This link joins a robot's roll joint to its bending wrist. x runs along the roll axis from the elbow axis, y left, z up. At x 119 it bolts to a Ø62 output with M4 threads on Ø46, reachable only from the wrist's end. The elbow's shoulder is at x 95, and a lip seal on its neck, Ø97 outside, runs round that joint at x 96.2 to 99.2. The wrist, 70 mm wide with a 38 mm barrel radius, swings about y at x 365, between a Ø62 reducer and a Ø43 stub. The reducer hangs on a 3 mm plate seated at y 42, which takes M4 at x 300 and 322, z ±22.5; the stub's flange sits at y −42 and takes four M3 on Ø50. Two motors, 40 mm square and 84 long, face outward at y 42, x 255.5 and y −42, x 189.6; their plates take M3 at ±6, ±31. Belts run from them to the wrist, under covers seated at y ±45. A valve plate needs M4 at x 150 and 218, y ±16, z 57. A cable tube's Ø34 head is pressed into the root at x 120.5 to 124.5; its cables need M3 inside for a tie at (153, 43, 9) and for an earth lug at (143, 42, −12). Peaks: 160 N m bending, 56 N m twist. Splashes; 1,000 yearly.

A hollow link with seats on five sides calls for a casting: A356, sand cast round cores, with 4.2 mm walls and milled seats.

The motors are 84 mm long and their faces lie 84 mm apart, so each fills the width. They stand one behind the other, and windows in both flanks let them in.

The root is a closed ring round a 7 mm hub. Nine M4 holes use the output's circle. In line with each, behind the wrist, is a driver hole threaded M8x1 for a plug, so a straight key tightens the screw.

At the front two cheeks hold the wrist. The slot is milled 72 mm wide, 1 mm clear on each side, and its back is scooped at 35° above and below so that the wrist can swing. The reducer and stub seats are bored on one axis. Four bosses on top carry the valve plate.

The part in build123d (millimetres):

```python
"""Forearm."""

import math
from bisect import bisect
from collections import namedtuple
from functools import cache
from itertools import accumulate
from build123d import *

FOREARM = 365
X, Y, Z = Vector(1, 0, 0), Vector(0, 1, 0), Vector(0, 0, 1)
SCOOP_HALF, SCOOP_FULLNESS = 56, (2, 2.4)  # of the dishes that outline() can press into the crowns; this part has none
FOREARM_ROWS = ((92, 52, -52, 52, 2, 2, 0), (125, 54, -53, 53, 2.35, 2.35, 0), (190, 57, -55, 55, 3, 3, 0), (255, 58, -53, 53, 3.5, 3.5, 0),
                (320, 58, -46, 46, 3.9, 3.9, 0), (365, 58, -42, 42, 4.2, 4.2, 0))
QUARTER_POINTS = 10
DRAFT = 0.025  # slope of cast faces along the pull
STOCK = 1.5  # on cast faces that are machined
WALL = {"base": 7, "turret": 5.5, "arm": 4.2, "elbow": 4.2, "forearm": 4.2, "rear cover": 4.5}
LEAD_IN = 0.5
REAM_STOCK = (0.2, 0.8)  # a reamed hole is drilled so much smaller and deeper
MARK_D, MARK_DEPTH = 3, 1.2  # a pair of these dots lines up at each joint's zero and tells the encoder's turn
TAPER_PLUG, TAPER_PLUG_PITCH, TAPER_PLUG_L = 8, 1, 8  # DIN 906 M8x1, in the grease and driver holes of elbow, forearm and wrist
ROLL_SEAM = 95
J4_TUBE_HEAD = 34
J4_TUBE_SEAT = 5.5
ROLL_SEAL = (92, 97)  # its seat on the elbow, its track in the forearm
PLATE_T = 3  # the small motors' plates
FOREARM_HUB, FOREARM_HUB_T = 119, 7
FOREARM_SEAT = 45
LONG_COVER_START, SHORT_COVER_START = 116, 214
LONG_COVER_SCREWS = ((124, 0), (204, 37), (204, -37), (281, 37), (281, -37), (345, 31), (345, -31), (397, 0))
SHORT_COVER_SCREWS = ((223, 37), (223, -37), (286, 36), (286, -36))
WRIST_SLOT = 36
SCOOP_TIP, SCOOP_ANGLE = 317, 35
VALVE_SEAT = 57
Neck = namedtuple("Neck", "bore inside length cord")
Hollow = namedtuple("Hollow", "name od flange pcd screw body depth out_z length bore shaft out_d out_pcd out_n out_screw in_d in_pcd in_screw grams neck")
J4_UNIT = Hollow("strain wave reducer, hollow unit 20, 50 to 1, 25 N m, bore 21", 95, 8, 84, 3, 74, 25.5, 19, 51.5, 21, 26, 62, 46, 12, 4, 34, 27.5, 3, (938, 276, 120), Neck(40, 34.6, 5.6, 1))
Flat = namedtuple("Flat", "name od ring body length lip cup out_d out_t out_pcd out_n out_screw pcd n screw pilot pilot_h shaft grams pins")
J5_UNIT = Flat("strain wave reducer, flat high-torque unit 17, 50 to 1, 21 N m, crossed roller output", 62, 20, 62, 22, 2, 43, 44, 8, 27, 8, 3, 54, 12, 3, 24, 2.5, 8, (250, 100, 70), None)
Belt = namedtuple("Belt", "profile pitch width back driver driven length spare", defaults=(0,))  # spare: length left for an idler; these belts have none
J5_BELT, J6_BELT = Belt("GT3", 3, 6, 1.3, 30, 36, 318), Belt("GT3", 3, 6, 1.3, 36, 24, 441)
PITCH = {2: 0.4, 3: 0.5, 4: 0.7, 5: 0.8, 6: 1, 8: 1.25}


def belt_centres(belt):
    """The centre distance that the belt's length gives."""
    small, large = (n * belt.pitch / math.pi for n in (belt.driver, belt.driven))
    free = belt.length - belt.spare - math.pi * (small + large) / 2
    return (free + math.sqrt(free**2 - 2 * (large - small) ** 2)) / 4


J5_MOTOR = (FOREARM - belt_centres(J5_BELT), FOREARM_SEAT - PLATE_T, 0)
J6_MOTOR = (FOREARM - belt_centres(J6_BELT), PLATE_T - FOREARM_SEAT, 0)


def quarter(half, reach, n, rise, lean):
    """Points along a quarter of a section, from its widest line to its crown. n: 2 an ellipse, 6 nearly square.
    rise: how far the section lies up a barrel end, 0 to 1. lean: the draft of its flank and of its crown."""

    def radius(across):
        return max(1 - (across / half) ** n, 0) ** (1 / n) * (1 - lean[1] * across / reach)

    wide, step = 0, half
    for _ in range(40):
        step /= 2
        wide += step * (radius(wide + step) > rise)
    fine = []
    for k in range(121):
        across = wide * abs(math.cos(k * math.pi / 240)) ** (2 / n) * (k < 120)
        up = reach * math.sqrt(max(radius(across) ** 2 - rise**2, 0)) * (k > 0)
        fine.append(complex(across * (1 - lean[0] * up / wide), up))
    run = [0, *accumulate(abs(b - a) for a, b in zip(fine, fine[1:]))]
    spots = [(bisect(run, s) - 1, s) for s in (run[-1] * k / QUARTER_POINTS for k in range(1, QUARTER_POINTS))]
    return [fine[0], *(fine[i] + (fine[i + 1] - fine[i]) * (s - run[i]) / (run[i + 1] - run[i]) for i, s in spots), fine[-1]]


def outline(half, low, high, n_low, n_high, mid, rise=0, lean=(0, 0), scoops=()):
    """Points round a whole section. scoops: how deep its lower and its upper crown are dished."""
    lower, upper = quarter(half, mid - low, n_low, rise, lean), quarter(half, high - mid, n_high, rise, lean)
    if scoops:
        lower, upper = ([p - 1j * depth * max(1 - abs(p.real / SCOOP_HALF) ** n, 0) ** 2 for p in points] for points, depth, n in zip((lower, upper), scoops, SCOOP_FULLNESS))
    side = [(p.real, mid - p.imag) for p in lower[:0:-1]] + [(p.real, mid + p.imag) for p in upper]
    return side + [(-a, b) for a, b in side[-2:0:-1]]


def even(rows, count):
    """Rows at even steps, on curves that pass through the given ones and never overshoot them."""
    steps = [math.hypot(b[0] - a[0], (b[3] - b[2]) / 2 * (math.cos(b[7]) - math.cos(a[7]))) for a, b in zip(rows, rows[1:])]
    rates = [[(v - u) / h for u, v in zip(a, b)] for a, b, h in zip(rows, rows[1:], steps)]
    slopes = [rates[0], *([2 * p * q / (p + q) if p * q > 0 else 0 for p, q in zip(a, b)] for a, b in zip(rates, rates[1:])), rates[-1]]
    out = []
    for i in range(count):
        s, k = i * sum(steps) / (count - 1), 0
        while k < len(steps) - 1 and s > steps[k]:
            s, k = s - steps[k], k + 1
        t, h = s / steps[k], steps[k]
        out.append([(1 + 2 * t) * (1 - t) ** 2 * a + t * (1 - t) ** 2 * h * p + t * t * (3 - 2 * t) * b + t * t * (t - 1) * h * q
                    for a, b, p, q in zip(rows[k], rows[k + 1], slopes[k], slopes[k + 1])])
    return out


def hoop(plane, points):
    """A closed smooth curve through points of a plane."""
    return Wire([Edge.make_spline([plane.from_local_coords(p) for p in points], periodic=True, parameters=list(range(len(points) + 1)))])


@cache
def body(rows, along, wall, barrels, lean, count):
    """A smooth solid along "x" or "z" through rows, less wall all round. A barrel closes an end round the Y axis of its last row."""

    def inset(k, i):
        a, b = rows[max(k - 1, 0)], rows[min(k + 1, len(rows) - 1)]
        return wall * math.hypot(1, (b[i] - a[i]) / (b[0] - a[0]))

    laid = [(r[0], r[1] - inset(k, 1), r[2] + inset(k, 2), r[3] - inset(k, 3), *r[4:7], 0, *r[7:]) for k, r in enumerate(rows)]
    turns = [math.radians(a) for a in (*range(6, 85, 6), 87)]
    ends = [[(r[0] + way * (r[3] - r[2]) / 2 * math.sin(t), *r[1:7], t, *r[8:]) for t in turns] for r, way in ((laid[0], -1), (laid[-1], 1))]
    laid = ends[0][::-1] * barrels[0] + laid + ends[1] * barrels[1]
    plane = Plane.YZ if along == "x" else Plane((0, 0, 0), (0, -1, 0), (0, 0, 1))
    return Solid.make_loft([hoop(plane.offset(r[0]), outline(*r[1:7], abs(math.sin(r[7])), lean, r[8:])) for r in even(laid, count)])


def forearm_skin(wall=0):
    return body(FOREARM_ROWS, "x", wall, (False, True), (DRAFT, 0), 36)


def block(xs, ys, zs):
    """A box between two values on each axis."""
    low, high = (Vector(*(pick(v) for v in (xs, ys, zs))) for pick in (min, max))
    return Solid.make_box(*(high - low), Plane(low))


def rod(d, start, way, length, taper=0):
    """A cylinder from start along way; taper is the slope by which it narrows."""
    plane = Plane(Vector(start), z_dir=way)
    return Solid.make_cone(d / 2, d / 2 - taper * length, length, plane) if taper else Solid.make_cylinder(d / 2, length, plane)


def lozenge(xs, ys, zs, way, r):
    """A box whose edges along way are rounded."""
    box = block(xs, ys, zs)
    return box.fillet(r, box.edges().filter_by(Axis((0, 0, 0), way))) if r else box


def across(way):
    """The direction from which angles about way are counted."""
    return Y if abs(Vector(way).X) > 0.9 else X


def ring(centre, way, pcd, angles, start=0):
    """Spots on a bolt circle about way; angles is their number, or a list."""
    plane = Plane(Vector(centre), across(way), way)
    angles = [start + 360 * k / angles for k in range(angles)] if isinstance(angles, int) else angles
    return [plane.from_local_coords((pcd / 2 * math.cos(math.radians(a)), pcd / 2 * math.sin(math.radians(a)))) for a in angles]


def on_side(points, y):
    return [Vector(x, y, z) for x, z in points]


Cut = namedtuple("Cut", "kind d depth spots way above island fine", defaults=(0, 0, 0))
Slab = namedtuple("Slab", "xs ys zs way r root", defaults=(0, 0))


def pitch_of(cut):
    return cut.fine or PITCH[cut.d]


def cutters(cut):
    """The metal that a feature takes away."""
    if isinstance(cut, Slab):
        box = lozenge(*cut[:5])
        return [box.fillet(cut.root, box.faces().sort_by(Axis((0, 0, 0), cut.way))[0].edges()) if cut.root else box]
    r, top = cut.d / 2, cut.above
    profile = [(cut.island / 2, top), (r, top), (r, -cut.depth), (cut.island / 2, -cut.depth)]
    if cut.kind == "seat":
        profile[1:2] = [(r + LEAD_IN, top)] * (top > 0) + [(r + LEAD_IN, 0), (r, -LEAD_IN)]
    if cut.kind in ("tap", "ream"):
        under, deeper = (pitch_of(cut), 2 * pitch_of(cut)) if cut.kind == "tap" else REAM_STOCK
        core, bottom = r - under / 2, -cut.depth - deeper
        profile[3:] = [(core, -cut.depth), (core, bottom), (0, bottom)]
    tool = Solid.revolve(Face(Wire.make_polygon([(a, 0, b) for a, b in profile])), 360, Axis.Z)
    return [tool.moved(Plane(Vector(spot), z_dir=cut.way).location * Rot(0, 0, 37)) for spot in cut.spots]


def zero_mark(spot, way):
    return Cut("drill", MARK_D, MARK_DEPTH, [spot], way, 1)


def plugged_holes(spots, way, depth, above):
    """Threads through a wall; the plugs' faces lie at the spots, and the skin at most so far above."""
    return Cut("tap", TAPER_PLUG, depth, spots, way, above, fine=TAPER_PLUG_PITCH)


def machine(features, frame=Location()):
    """Takes a table of features, given in a frame, out of the part that is being built: faces and bores first, then the holes."""
    holes = [c for c in features.values() if isinstance(c, Cut) and c.kind in ("drill", "tap", "ream")]
    for cut in features.values():
        if cut not in holes:
            add([tool.moved(frame) for tool in cutters(cut)], mode=Mode.SUBTRACT, clean=False)
    if holes:
        add([tool.moved(frame) for cut in holes for tool in cutters(cut)], mode=Mode.SUBTRACT)


PLATE_SEAT = FOREARM_SEAT - PLATE_T
BELT_PLATE_SCREWS = [(x, z) for x in (-6, 6) for z in (-31, 31)]
SIDE_PLATE_TAIL, SIDE_PLATE_HALF = 71, 28  # the reducer plate reaches so far behind the wrist's axis
SIDE_PLATE_SCREWS = [(x, z) for x in (300, 322) for z in (-22.5, 22.5)]  # the J5 belt runs between their heads
VALVE_BOSSES = [(x, y, VALVE_SEAT) for x in (150, 218) for y in (-16, 16)]
WRIST_STUB_PCD = 50
FOREARM_TIE, FOREARM_EARTH = Vector(153, 43, 9), (143, 42, -12)
HUB_SCREWS = ring((FOREARM_HUB, 0, 0), X, J4_UNIT.out_pcd, range(-30, 211, 360 // J4_UNIT.out_n))
DRIVER_HOLES = [Vector(round(SCOOP_TIP - 3.5 - abs(spot.Z) * math.tan(math.radians(SCOOP_ANGLE))), spot.Y, spot.Z) for spot in HUB_SCREWS]
FOREARM_CUTS = {
    "root face": Cut("pocket", 112, 0, [(ROLL_SEAM + 0.5, 0, 0)], -X, 5),
    "skirt bore": Cut("seat", ROLL_SEAL[1], 17, [(ROLL_SEAM + 0.5, 0, 0)], -X),
    "reducer relief": Cut("pocket", 77, 0, [(FOREARM_HUB - 0.7, 0, 0)], -X, 7),
    "hub pilot": Cut("pocket", J4_UNIT.out_d, 0, [(FOREARM_HUB, 0, 0)], -X, 1),
    "tube seat": Cut("seat", J4_TUBE_HEAD, J4_TUBE_SEAT, [(FOREARM_HUB, 0, 0)], -X),
    "tube shoulder": Cut("pocket", J4_TUBE_HEAD - 2, 4, [(FOREARM_HUB + J4_TUBE_SEAT, 0, 0)], -X),
    "hub back": Cut("back", 54, 0, [(FOREARM_HUB + FOREARM_HUB_T, 0, 0)], X, 3),
    "hub holes": Cut("drill", 4.5, FOREARM_HUB_T + 2, HUB_SCREWS, -X),
    "short cover seat": Slab((SHORT_COVER_START, 430), (FOREARM_SEAT, 62), (-66, 66), Y, 11),
    "J5 plate seat": Slab((J5_MOTOR[0] - 24, J5_MOTOR[0] + 24), (PLATE_SEAT, FOREARM_SEAT), (-35.5, 35.5), Y, 5.5),
    "side plate seat": Slab((FOREARM - SIDE_PLATE_TAIL - 1, FOREARM), (PLATE_SEAT, FOREARM_SEAT), (-SIDE_PLATE_HALF - 0.5, SIDE_PLATE_HALF + 0.5), Y, 5.5),
    "reducer seat": Cut("seat", J5_UNIT.od, 10, [(FOREARM, FOREARM_SEAT, 0)], Y),
    "side plate screws": Cut("tap", 4, 7.5, on_side(SIDE_PLATE_SCREWS, PLATE_SEAT), Y),
    "J5 plate screws": Cut("tap", 3, 6, [Vector(J5_MOTOR) + Vector(x, 0, z) for x, z in BELT_PLATE_SCREWS], Y),
    "short cover screws": Cut("tap", 3, 6, on_side(SHORT_COVER_SCREWS, FOREARM_SEAT), Y),
    "long cover seat": Slab((LONG_COVER_START, 470), (-62, -FOREARM_SEAT), (-50, 50), -Y, 49),
    "J6 plate seat": Slab((J6_MOTOR[0] - 24, J6_MOTOR[0] + 24), (-FOREARM_SEAT, -PLATE_SEAT), (-35.5, 35.5), -Y, 16),
    "stub face": Cut("pocket", 57, PLATE_T, [(FOREARM, -FOREARM_SEAT, 0)], -Y),
    "stub seat": Cut("seat", 43, 7, [(FOREARM, -PLATE_SEAT, 0)], -Y),
    "stub screws": Cut("tap", 3, 7, ring((FOREARM, -PLATE_SEAT, 0), -Y, WRIST_STUB_PCD, 4, 45), -Y),
    "J6 plate screws": Cut("tap", 3, 6, [Vector(J6_MOTOR) + Vector(x, 0, z) for x, z in BELT_PLATE_SCREWS], -Y),
    "long cover screws": Cut("tap", 3, 6, on_side(LONG_COVER_SCREWS, -FOREARM_SEAT), -Y),
    "valve seats": Cut("sink", 16, 0, VALVE_BOSSES, Z, 3),
    "valve plate screws": Cut("tap", 4, 7, VALVE_BOSSES, Z),
    "wrist slot": Slab((SCOOP_TIP + 2, 420), (-WRIST_SLOT, WRIST_SLOT), (-60, 60), X),
    "driver holes": plugged_holes(DRIVER_HOLES, X, TAPER_PLUG_L + 2, 8),
    "tie and earth screws": Cut("tap", 3, 7, [FOREARM_TIE, FOREARM_EARTH], -Y),
    "J4 mark": zero_mark((101, 52.6, 0), Y),
    "J5 mark": zero_mark((FOREARM, -40, 39.5), Z),
}


@cache
def wrist_gap(wall=0):
    """The slot in which the wrist swings, as cast, scooped out above and below."""
    back = SCOOP_TIP - wall - 80 * math.tan(math.radians(SCOOP_ANGLE))
    with BuildPart() as gap:
        with BuildSketch(Plane.XZ) as profile:
            Polygon((back, -80), (440, -80), (440, 80), (back, 80), (SCOOP_TIP - wall, 0), align=None)
            fillet([v for v in profile.vertices() if abs(v.Y) < 1], 12)
        extrude(amount=WRIST_SLOT - STOCK + 4 * wall, both=True)
        fillet([e for e in gap.edges() if abs(e.center().Y) > 1 and e.center().X < SCOOP_TIP and abs(e.center().Z) < 79], 7)
    return gap.part


@cache
def forearm_outside():
    with BuildPart() as shape:
        add(forearm_skin())
        add([block((SHORT_COVER_START + STOCK, 440), (FOREARM_SEAT + STOCK, 70), (-70, 70)),
             lozenge((LONG_COVER_START + STOCK, 470), (-70, -FOREARM_SEAT - STOCK), (-49, 49), Y, 48)], mode=Mode.SUBTRACT)
        add([rod(14, Vector(spot) - Z * 9, Z, 9 + STOCK, 0.1) for spot in FOREARM_CUTS["valve seats"].spots])
    return shape.part


@cache
def forearm_room():
    """The inside, with a window under each cover."""
    with BuildPart() as room:
        add(forearm_skin(WALL["forearm"]))
        add(block((FOREARM_HUB + FOREARM_HUB_T + STOCK, 330), (-35, 70), (-60, 60)), mode=Mode.INTERSECT)
        add(block((SHORT_COVER_START - 4, 340), (35, 75), (-65, 65)), mode=Mode.SUBTRACT)
        add(wrist_gap(5), mode=Mode.SUBTRACT)
        add([rod(12, spot, -Z, 12.5) for spot in FOREARM_CUTS["valve seats"].spots], mode=Mode.SUBTRACT)
        add([rod(11, FOREARM_TIE, Y, 14), rod(11, FOREARM_EARTH, Y, 14), *(rod(2 * TAPER_PLUG, spot - X * TAPER_PLUG_L, X, 13) for spot in DRIVER_HOLES)], mode=Mode.SUBTRACT)
        add([lozenge((132, 290), (-70, -30), (-27, 27), Y, 12), lozenge((224, 290), (30, 70), (-26, 26), Y, 8)])
        add([rod(J4_TUBE_HEAD - 2 - 2 * STOCK, (110, 0, 0), X, 25), rod(74, (100, 0, 0), X, 17), rod(94, (80, 0, 0), X, 31)])
        add([rod(J5_UNIT.od - 2 * STOCK, (FOREARM, 30, 0), Y, 40), rod(43 - 2 * STOCK, (FOREARM, -30, 0), -Y, 40)])
    return room.part


with BuildPart() as forearm:
    add(forearm_outside())
    add(wrist_gap(), mode=Mode.SUBTRACT)
    add(forearm_room(), mode=Mode.SUBTRACT)
    machine(FOREARM_CUTS)

result = forearm.part
```
